- Carries the torque of a worm wheel out to both side plates of a robot's wrist, and is the wrist's pitch axle.
- Datum: the wheel's mid plane.
- Wheel: 24 mm wide, centred, with a hexagon bore 30.06 mm across flats. Retaining compound holds it on the shaft.
- Bearings: two 6205 (25 × 52 × 15 mm), inner faces 29 mm each side of the datum.
- Angle sensor: a sprung hub for a 30 mm shaft, from 13 to 29 mm on the right.
- Side plates: 7075 aluminium, from 56.35 to 65.88 mm on each side, with hexagon holes 21 mm across flats. An M10 screw and a 30 mm washer hold each one on.
- Torque: 400 N m, 480 N m at the peak, shared by the two plates; it reverses, at 4° a second.
- Runs in grease inside; the ends are exposed to weather.
- 40 needed yearly.

The hexagons in the wheel and the plates settle the drive, so the shaft is turned from quenched and tempered 42CrMo4 and its flats are milled.

The steel is bare, and would rust where it leaves the bearings and inside the plates' hexagons. So once the bearings are on, and before the plates follow, the journals outside the bearings and the end hexagons are coated with corrosion-preventive wax. It is a soft one, which the plates push aside in their 0.06 mm of play. The threads are plugged meanwhile, to stay clean for the screws' threadlocker. The wax is renewed whenever a plate comes off, and beside the plates at each service.

From the middle outward, a 30 mm hexagon fills the wheel. On its left a 34 mm collar stops the wheel and backs one bearing. On its right the shaft is round, 29.96 mm, so the wheel slides over it and the sensor's hub fits on it afterwards. Its end backs the other bearing. The 25 mm journals run out to 20.94 mm hexagons for the plates.

The shaft ends 0.3 mm inside the plates' outer faces, so each washer clamps the plate and not the shaft. Each end has an M10 thread 20 mm deep.

The hollowed end hexagon is the weakest section. As a tube of 20.94 and 10 mm its modulus is 1,710 mm³, so half the peak torque gives 140 MPa. The steel yields at about 430 MPa in shear, so it would also stand one plate taking all of it, at 280 MPa.

The plate would not. Its hexagon bears over 9.23 mm, and hardest at the corners. If the pressure rises evenly from the middle of each 12.1 mm flat, it peaks at 2T / (12.1² × 9.23): 355 MPa for half the peak torque, and 710 MPa for all of it. 7075-T6 yields at about 500 MPa. The hexagons' 0.06 mm of play can leave one plate idle, so both plates must be turned against the shaft the same way before the second one is screwed tight to the wrist.

The model, in CadQuery:

```python
"""Cross shaft. Hexagons take the worm wheel and both side plates (cheeks). z runs to the right from the wheel's mid plane."""

import math

import cadquery as cq

QUARTER = 6.35
BAR = 9.53
PITCH = {3: 0.5, 4: 0.7, 5: 0.8, 6: 1, 8: 1.25, 10: 1.5, 16: 1.5, 20: 1.5, 22: 1.5}
LEAD_IN = 0.5
TIGHT = 0.02
SLIP = 0.06
CROSS_BEARING = (25, 52, 15)
FORE_TUBE = 100
CASE_SPLIT = 29
CROSS_HEX = 21
CROSS_SEAT = 30
CROSS_CORNERS = 34
WHEEL_W = 24
WRIST_CHEEK_X = FORE_TUBE / 2 + QUARTER


def tapped(level, m, depth):
    """A blind thread over a core hole that is two and a half pitches deeper."""
    core = round(m - PITCH[m] + 0.01, 1)
    top = cq.Workplane("XY", origin=(0, 0, level))
    thread = top.circle(m / 2).extrude(-depth)
    return thread.union(
        cq.Workplane("XY", origin=(0, 0, level)).circle(core / 2).extrude(-(depth + 2.5 * PITCH[m]))
    )


def over_corners(across):
    return across / math.cos(math.pi / 6)


# Bare steel: at assembly, soft wax goes on the journals outside the bearings and on the end hexagons, but not in the threads.
end, journal = WRIST_CHEEK_X + BAR - 0.3, CROSS_BEARING[0] + TIGHT / 2
journal_r, corner_r, seat_r = journal / 2, CROSS_CORNERS / 2, CROSS_SEAT / 2 - TIGHT

shaft = (
    cq.Workplane("XZ")
    .polyline([
        (0, -end),
        (journal_r - LEAD_IN, -end),
        (journal_r, -end + LEAD_IN),
        (journal_r, -CASE_SPLIT),
        (corner_r - LEAD_IN, -CASE_SPLIT),
        (corner_r, -CASE_SPLIT + LEAD_IN),
        (corner_r, WHEEL_W / 2 - LEAD_IN),
        (corner_r - LEAD_IN, WHEEL_W / 2),
        (seat_r, WHEEL_W / 2),
        (seat_r, CASE_SPLIT - LEAD_IN),
        (seat_r - LEAD_IN, CASE_SPLIT),
        (journal_r, CASE_SPLIT),
        (journal_r, end - LEAD_IN),
        (journal_r - LEAD_IN, end),
        (0, end),
    ])
    .close()
    .revolve(360, (0, 0, 0), (0, 1, 0))
)

around_wheel_hex = (
    cq.Workplane("XY")
    .circle(CROSS_SEAT)
    .polygon(6, over_corners(CROSS_SEAT))
    .extrude(WHEEL_W / 2, both=True)
)
around_end_hex = (
    cq.Workplane("XY", origin=(0, 0, WRIST_CHEEK_X))
    .circle(CROSS_HEX)
    .polygon(6, over_corners(CROSS_HEX - SLIP))
    .extrude(end - WRIST_CHEEK_X)
)
thread = tapped(end, 10, 20)

result = (
    shaft
    .cut(around_wheel_hex)
    .cut(around_end_hex)
    .cut(around_end_hex.mirror("XY"))
    .cut(thread)
    .cut(thread.mirror("XY"))
)
```
